A pool cleaner steers by turning its hose swivel for a while and then leaving it free for twice as long. This gear makes that rhythm. It turns steadily at about 0.8 rpm.

It runs on a fixed 3 mm pin between shoulders at 0 (the datum) and 11.2 mm. Seen from the 11.2 mm end, it turns anticlockwise.
- Crown gear to be driven: 38 teeth, module 1, 20°. Its axis is square to the pin and meets it; its pitch plane lies 12 mm from the pin's axis. Its teeth span 1.0 to 3.3 mm along the pin and end in a sharp ridge.
- Driving pinion: 11 teeth, module 0.8, shift +0.35, centre distance 20.7 mm, from 4.5 to 8.4 mm.

While free, the crown may stop at any angle, and the drive must still take hold. The crown resists with up to 0.45 N·m before a clutch slips. Pool water, no grease; 30,000 a year.

Twice as long free as driven means teeth on a third of the round: 8 teeth of a 24-tooth wheel, module 1. They turn the crown by 8/38 of a turn, 76°. Above them, a full 41-tooth wheel takes the drive.

A plain first tooth could land on a crown tooth and jam. So the leading tooth comes to a 0.4 mm land and stands on a spring finger that spans 50° and thickens from 2.6 to 4.6 mm. On a ridge it gives way inward, then drops into the next gap.

The crown's 0.45 N·m at 19 mm radius is 24 N. At the tip of the leading tooth, 2.4 mm above a base 1.6 mm wide and 4.1 mm long, that gives 33 MPa. The load pulls on the finger, so it can't buckle.

Acetal springs well and runs without grease. It is injection moulded, and a window in the wheel lets the tool reach the finger's top.

The model, in build123d:

```python
"""Segment gear. Toothed over a third of its round: the swivel turns, then rests twice as long. The leading tooth, on +x, is sprung.

z = 0 is the gear's lower end, 0.2 mm of end play above the datum shoulder.
"""

import functools
import math
from build123d import *

LEAST_DRAFT = 0.6
PLAY = 0.2  # from the finger's top up to the level of the wheel's underside
REACH = 200  # of cuts that go right through
PIN_BORE = 3.15
POST_D = 5.6
MODULE = 0.8
WHEEL = 41
SHIFT = 0.35
WHEEL_TIP = 1.15
DEDENDUM = 1.4
ROOT_FLARE = 0.2
BACKLASH = 0.2
PRESSURE_ANGLE = 20
CROWN_MODULE = 1
SEGMENT_WHEEL = 24
SEGMENT_TEETH = 8
FACE = 3
HUB_H = 3.5
SEGMENT_H = 4.3
SEGMENT_RIM = 2.2
PAWL_FRONT, PAWL_BACK, PAWL_LAND = 0.9, 0.7, 0.4  # the leading tooth is pointed, and finds a gap wherever the crown stands
FINGER_SPAN, FINGER_T, FINGER_GAP = 50, (2.6, 4.6), 0.4  # its short spring finger gives on a ridge, yet sets the loaded crown for the next tooth


def tan(angle):
    return math.tan(math.radians(angle))


def lean(height, angle=LEAST_DRAFT):
    """How far a drafted wall leans over its height."""
    return abs(height) * tan(angle)


def turned(points):
    """The solid of revolution about z of a (radius, z) outline."""
    with BuildPart() as part:
        with BuildSketch(Plane.XZ):
            Polygon(*points, align=None)
        revolve(axis=Axis.Z)
    return part.part


def post(d, z0, z1, angle=LEAST_DRAFT):
    """A round post, d across at z0, that widens toward z1."""
    return turned([(0, z0), (d / 2, z0), (d / 2 + lean(z1 - z0, angle), z1), (0, z1)])


def sector(radius, start, end):
    """A slice of a circle, between two angles."""
    with BuildSketch() as sketch:
        with BuildLine():
            arc = CenterArc((0, 0), radius, start, end - start)
            Polyline(arc @ 1, (0, 0), arc @ 0)
        make_face()
    return sketch.sketch


def gear_outline(module, teeth, shift=0, backlash=0, tip=1, flare=0, cut=None):
    """Involute teeth, the first on +x; flare widens their roots; cut: only so many of them."""
    pitch, alpha = module * teeth / 2, math.radians(PRESSURE_ANGLE)
    base, root, top = pitch * math.cos(alpha), pitch + module * (shift - DEDENDUM), pitch + module * (shift + tip)
    involute = lambda a: math.tan(a) - a
    half = (module * (math.pi / 2 + 2 * shift * math.tan(alpha)) - backlash) / (2 * pitch) + involute(alpha)
    start, count = max(base, root), cut or teeth

    def flank(r, k, side):
        angle = 2 * math.pi * k / teeth + side * (half + (flare / r if r < start else -involute(math.acos(min(base / r, 1)))))
        return r * math.cos(angle), r * math.sin(angle)

    with BuildSketch() as outline:
        with BuildLine():
            for k in range(count):
                for side in (-1, 1):
                    ThreePointArc(*(flank(r, k, side) for r in (start, (start + top) / 2, top)))
                    if root < start:
                        Line(flank(root, k, side), flank(start, k, side))
                Line(flank(top, k, -1), flank(top, k, 1))
                after = k + 1 if k + 1 < count else teeth
                ThreePointArc(flank(root, k, 1), Vector(root, 0).rotate(Axis.Z, 180 * (k + after) / teeth), flank(root, after, -1))
        make_face()
    return outline.sketch


@functools.cache
def wheel_outline():
    return gear_outline(MODULE, WHEEL, -SHIFT, BACKLASH, WHEEL_TIP, ROOT_FLARE)


def finger_window():
    """The opening in the segment gear's wheel over the spring finger and its tooth."""
    pitch, step = CROWN_MODULE * SEGMENT_WHEEL / 2, 360 / SEGMENT_WHEEL
    root = pitch - DEDENDUM * CROWN_MODULE
    with BuildSketch() as window:
        add(sector(root + FINGER_GAP, -0.6 * step, FINGER_SPAN))
        add(sector(pitch + CROWN_MODULE + FINGER_GAP, -0.6 * step, 0.5 * step))
        Circle(root - FINGER_T[1] - 1, mode=Mode.SUBTRACT)
    return window.sketch


pitch, step = CROWN_MODULE * SEGMENT_WHEEL / 2, 360 / SEGMENT_WHEEL
root, tip, top = pitch - DEDENDUM * CROWN_MODULE, pitch + CROWN_MODULE, SEGMENT_H + FACE
polar = lambda r, angle: Vector(r, 0).rotate(Axis.Z, angle)
with BuildPart() as gear:
    with BuildSketch():
        add(gear_outline(CROWN_MODULE, SEGMENT_WHEEL, cut=SEGMENT_TEETH - 1), rotation=(1 - SEGMENT_TEETH) * step)
        Circle(root - SEGMENT_RIM, mode=Mode.SUBTRACT)
        add(sector(root, FINGER_SPAN, FINGER_SPAN + step))
        Circle(root - FINGER_T[1], mode=Mode.SUBTRACT)
        add(sector(root + 0.1, -0.68 * step, FINGER_SPAN), mode=Mode.SUBTRACT)
    extrude(amount=SEGMENT_H)
    with BuildSketch():
        with BuildLine():
            heel, front = polar(root - FINGER_T[0], 0), (math.sqrt(root**2 - PAWL_FRONT**2), PAWL_FRONT)
            Polyline(heel, (root, -PAWL_BACK), (tip, PAWL_FRONT - PAWL_LAND), (tip, PAWL_FRONT), front)
            ThreePointArc(front, polar(root, FINGER_SPAN / 2), polar(root, FINGER_SPAN))
            Line(polar(root, FINGER_SPAN), polar(root - FINGER_T[1], FINGER_SPAN))
            ThreePointArc(polar(root - FINGER_T[1], FINGER_SPAN), polar(root - sum(FINGER_T) / 2, FINGER_SPAN / 2), heel)
        make_face()
    extrude(amount=SEGMENT_H - PLAY)
    with BuildSketch(Plane.XY.offset(SEGMENT_H)):
        add(wheel_outline())
        add(finger_window(), mode=Mode.SUBTRACT)
    extrude(amount=FACE)
    add([post(POST_D, 0, SEGMENT_H), post(POST_D, top + HUB_H, top)])
    Cylinder(PIN_BORE / 2, REACH, mode=Mode.SUBTRACT)

result = gear.part
```
